A small brushed motor drives a servo's gear train through this pinion, at up to 15,000 rpm and 7.1 mN m, in grease. Measured from the motor's front face, its 1.5 mm shaft ends at 3.5 mm and carries a hard knurl, 1.6 mm across, from 1.5 to 3.0; the motor's boss ends at 1.2, and a fixed ceiling lies at 3.8 in a 5 mm bore. The pinion turns a brass wheel of 50 teeth, module 0.3 and profile shift -0.45, on a centre distance of 9.0 mm, whose 1 mm face runs from 2.3 to 3.3, and 20,000 are needed a year.

At module 0.3, a centre distance of 9.0 mm calls for 60 teeth in all. The wheel has 50, so the pinion has 10. So few teeth would be undercut by the hob; a shift of +0.4 removes nearly all of that and thickens the roots.

The tooth force is only 7.1 / 1.5 = 4.7 N, so free-cutting steel is strong enough without hardening. It turns, drills and hobs quickly from rod, and it is soft enough for the shaft's knurl to cut its own seat in the 1.5 mm bore. About 0.5 mm of steel remains between bore and tooth root.

The wheel needs 1 mm of face. I make the pinion 2 mm long, so that the bore takes the whole knurl, and it stays 0.3 mm clear of both boss and ceiling. Chamfers of 0.1 mm start the shaft and break the tooth ends.

CAD program (CadQuery, mm):

```python
"""Motor pinion. Z points away from the motor; z = 0 is the pinion's near end, 1.5 mm from the motor's front face."""

import math
import cadquery as cq

MODULE, TEETH = 0.3, 10
SHIFT, BACKLASH, PRESSURE = 0.4, 0.015, 20  # each tooth is thinned by the backlash
ROOT_FILLET = 0.4                           # in modules

TIP_D = MODULE * (TEETH + 2 + 2 * SHIFT)
ROOT_D = MODULE * (TEETH - 2.5 + 2 * SHIFT)

GEAR_EDGE = 0.1
MOTOR_SHAFT = 1.5
PINION_L = 2


def polar(r, angle):
    return r * math.cos(angle), r * math.sin(angle)


def half_tooth(r):
    """Half the angle that an involute tooth takes up at radius r."""
    alpha = math.radians(PRESSURE)
    base = MODULE * TEETH / 2 * math.cos(alpha)
    at_r = math.acos(min(base / r, 1))
    thick = math.pi / 2 + 2 * SHIFT * math.tan(alpha) - BACKLASH / MODULE
    return thick / TEETH + math.tan(alpha) - alpha - math.tan(at_r) + at_r


def gear_outline():
    """A spur gear's outline, with a tooth on +x and a fillet at each root."""
    tip, root, pitch = TIP_D / 2, ROOT_D / 2, 2 * math.pi / TEETH
    round_r = ROOT_FILLET * MODULE
    blend = root + round_r
    foot = MODULE * TEETH / 2 * math.cos(math.radians(PRESSURE))
    middle = (foot + tip) / 2
    at_foot, at_middle, at_tip = half_tooth(foot), half_tooth(middle), half_tooth(tip)
    at_root = at_foot + round_r / blend

    outline = cq.Workplane("XY").moveTo(*polar(root, -at_root))
    for k in range(TEETH):
        a = k * pitch
        outline = (
            outline
            .radiusArc(polar(blend, a - at_foot), round_r)
            .lineTo(*polar(foot, a - at_foot))
            .threePointArc(polar(middle, a - at_middle), polar(tip, a - at_tip))
            .threePointArc(polar(tip, a), polar(tip, a + at_tip))
            .threePointArc(polar(middle, a + at_middle), polar(foot, a + at_foot))
            .lineTo(*polar(blend, a + at_foot))
            .radiusArc(polar(root, a + at_root), round_r)
            .threePointArc(polar(root, a + pitch / 2), polar(root, a + pitch - at_root))
        )
    return outline.close()


def half_section(points):
    """(diameter, z) points as a closed outline to revolve about the Z axis."""
    return cq.Workplane("XZ").polyline([(d / 2, z) for d, z in points]).close()


def chamfered_bore(d, length):
    """(diameter, z) down a bore with a lead-in at each end."""
    return [(d + 2 * GEAR_EDGE, length), (d, length - GEAR_EDGE), (d, GEAR_EDGE), (d + 2 * GEAR_EDGE, 0)]


e = GEAR_EDGE
blank = half_section([
    (TIP_D - 2 * e, 0),
    (TIP_D, e),
    (TIP_D, PINION_L - e),
    (TIP_D - 2 * e, PINION_L),
    *chamfered_bore(MOTOR_SHAFT, PINION_L),
]).revolve(360, (0, 0), (0, 1))

result = gear_outline().extrude(PINION_L).intersect(blank, clean=True)
```
